- Ends the travel of a lift's carriage 10 mm above the base. A pair shares the load.
- Datum: the stop's own axis on the base's face.
- Below: an anodised plate with an M3 thread, 8 mm deep, on the axis.
- Above: the carriage's flat anodised underside. A pocket in it leaves the stop's top uncovered from 3 mm outboard of the axis.
- Load: 330 N each, held for as long as the motor is off.
- Room: 7 mm from the axis, where the counterbore of another screw begins.
- Clean-room air; the contact must not mark the carriage or shed metal.
- 600 a year.

Metal on an anodised face would mark it, so the stop is acetal. It is turned from 12.7 mm rod, and the parted end is faced so that both stops stand equally high at 10 mm.

An M3 socket screw holds it. The counterbore is 3.5 mm deep for a 3 mm head, so the carriage never touches the screw. That leaves 6.5 mm of plastic under the head.

After the counterbore, the edge chamfer and the carriage's pocket, at least 59 mm² still carries: 330/59 is under 6 MPa, low for acetal even when the load stays on.

CAD program (build123d, mm):

```python
"""Stop."""

from collections import namedtuple
from build123d import *

Thread = namedtuple("Thread", "d pitch core clear sink head key")  # sink: counterbore; head, key: ISO 4762
M3 = Thread(3, 0.5, 2.5, 3.4, 6.5, 5.5, 2.5)
STOP_D = 12.7
STOP_H = 10
STOP_SINK = 3.5
STOP_CHAMFER = 0.3
STANDING = (Align.CENTER, Align.CENTER, Align.MIN)
HANGING = (Align.CENTER, Align.CENTER, Align.MAX)


def bore(d, depth, lead_in=0.0):
    """A flat-bottomed hole under each current location."""
    Cylinder(d / 2, depth, align=HANGING, mode=Mode.SUBTRACT)
    if lead_in:
        Cone(d / 2, d / 2 + lead_in, lead_in, align=HANGING, mode=Mode.SUBTRACT)


def counterbored(thread, sink, through):
    bore(thread.clear, through)
    bore(thread.sink, sink)


def rims(builder, d, *heights):
    """The circular edges of that diameter at those heights."""
    circles = builder.edges().filter_by(GeomType.CIRCLE)
    return [e for e in circles if abs(2 * e.radius - d) < 1e-4 and any(abs(e.arc_center.Z - z) < 1e-4 for z in heights)]


with BuildPart() as stop:
    Cylinder(STOP_D / 2, STOP_H, align=STANDING)
    chamfer(rims(stop, STOP_D, STOP_H), STOP_CHAMFER)
    with Locations((0, 0, STOP_H)):
        counterbored(M3, STOP_SINK, STOP_H)

result = stop.part
```
